Design the piece that carries the patient's head during neck traction, 300 a year. Datum: the centre line and the edge nearest the patient's shoulders.

- Two plastic runners underneath, 55.5 mm off centre, each held by 4.8 mm screws at 90 and 262 mm.
- Two neck wedges on a line at 38 mm. Each has an M8 clamping stud 88 mm off centre and an 8 mm dowel at 64 mm, and must move 15 mm in or out.
- The rope's M6 eye nut on top, on the centre line at 262 mm.
- A 40 mm wide head strap, stuck down at 190 mm from 85 mm off centre outwards.

The track's top passes 1 mm below the piece. Screw heads on the track, 26 mm off centre, stop its two end edges; these are 275 mm apart. The pull is at most 300 N, shared by the wedges about 60 mm above their seat.

Everything here fastens to one flat surface, so the part is a flat plate: 5 mm aluminium 6061-T6, 236 x 275 mm, cut to outline and anodised.

Each wedge gets one crosswise slot, 8.3 mm wide and 62 mm long, for both its stud and its dowel. Two points in one slot let the wedge slide 15 mm either way but not turn. The slot ends 11 mm inside the plate's edge.

With 1 mm of air below, no screw head may hang down in the middle. The hole for the rope's eye is therefore countersunk from below, 3.4 mm deep, for a flush M6 screw.

The sides run straight to 218 mm, past the strap, and then taper towards the rope's end.

Each wedge tips the plate with 150 N × 60 mm = 9 Nm. Across the slot, 56 mm of each half's width is left, which takes that at 9,000 / 233 = 39 MPa.

The part in CadQuery (millimetres):

```python
"""Slider."""

import cadquery as cq

SIDES = (1, -1)  # either side of the centre line
CLEAR = 5.5
SLIDER_W = 236
SLIDER_L = 275
SLIDER_T = 5
SHOE_X = 55.5
SHOE_SCREWS = (90, 262)
WEDGE_AT = (82, 38)
WEDGE_SET = 15
CORE_X = 6
DOWEL_X = -18
EYE_Y = 262
EYE_HOLE = 6.6
EYE_SINK = 13.44
STRAP_Y = 190


def mirrored(half):
    return half + [(-u, v) for u, v in reversed(half)]


w = SLIDER_W / 2
screws = [(s * SHOE_X, y) for y in SHOE_SCREWS for s in SIDES]
slots = [(s * (WEDGE_AT[0] + (CORE_X + DOWEL_X) / 2), WEDGE_AT[1]) for s in SIDES]
corners = mirrored([(w, 0), (w, STRAP_Y + 28), (66, SLIDER_L)])

result = (
    cq.Workplane("XY")
    .polyline(corners)
    .close()
    .extrude(SLIDER_T)
    .edges("|Z exc (<Y or >Y)").fillet(10)
    .edges("|Z and >Y").fillet(8)
    .edges("|Z and <Y").fillet(4)
    .faces(">Z").workplane(origin=(0, 0, 0))
    .pushPoints(screws)
    .hole(CLEAR)
    .faces(">Z").workplane(origin=(0, 0, 0))
    .pushPoints(slots)
    .slot2D(CORE_X - DOWEL_X + 2 * WEDGE_SET + 8.3, 8.3)
    .cutThruAll()
    .faces("<Z").workplane(origin=(0, EYE_Y, 0))
    .cskHole(EYE_HOLE, EYE_SINK, 90)
)
```
